A proximity switch, a 40 mm cube of 130 g, has to watch the moving part of a truck's mast from a bracket on the fixed part. From the mast's centre, the fixed channel's rear face spans 266 to 321 mm; the switch's centre belongs at 230 mm, 40 mm behind that face, and it is held from below by two M8 x 20 screws, 20 mm apart across the truck, in holes 14 mm deep. Inside 258 mm the moving mast passes, and a bar on it stands 15 mm behind the same face; 40 are made a year.

The moving bar sets the shape. The tab can touch the fixed channel only beyond 266 mm, so its foot is 41 mm wide and starts 5 mm in from the flange's edge. Behind the moving mast its front edge steps back to 22 mm from the channel's face, which leaves 7 mm to the passing bar.

A flat L-shaped piece does this without a bend: laser cut from 8 mm S355 and welded along its foot. The weight of the switch hardly matters. With 8 mm of plate, the M8 x 20 screws enter 12 mm of the switch's 14 mm holes and do not bottom.

The holes are 9 mm. The free corners are rounded, the outer rear one with 20 mm.

CAD program (FreeCAD, mm):

```python
"""Switch tab. Stands behind an outer channel and carries the height switch; its origin is under the switch."""

import FreeCAD as App
import Part
from FreeCAD import Vector

END_SCREWS = [(-10, 0), (10, 0)]
CHANNEL = (120, 55, 15)
MAST_Y = 460
MAST_BACK = MAST_Y + CHANNEL[0] / 2
INNER_X = 258
ROLLER_REACH = 48
OUTER_X = INNER_X + ROLLER_REACH + CHANNEL[2]
SWITCH_AT = (230, MAST_BACK + 40)
SWITCH_TAB = (106, 60, 8)
M8_CLEAR = 9


w, depth, t = SWITCH_TAB
near, far = OUTER_X - CHANNEL[1] - SWITCH_AT[0] + 5, MAST_BACK - SWITCH_AT[1]
corners = [(-24, -18, 5), (near, -18, 10), (near, far), (w - 24, far), (w - 24, far + depth, 20), (-24, far + depth, 5)]

points = [Vector(c[0], c[1], 0) for c in corners]
p = Part.Face(Part.makePolygon(points + points[:1])).extrude(Vector(0, 0, t))
for x, y, *radius in corners:
    if radius:
        middle = Vector(x, y, t / 2)
        p = p.makeFillet(radius[0], [e for e in p.Edges if e.CenterOfMass.distanceToPoint(middle) < 0.001])

for x, y in END_SCREWS:
    p = p.cut(Part.makeCylinder(M8_CLEAR / 2, t + 2, Vector(x, y, -1)))

result = p
Part.show(result)
```
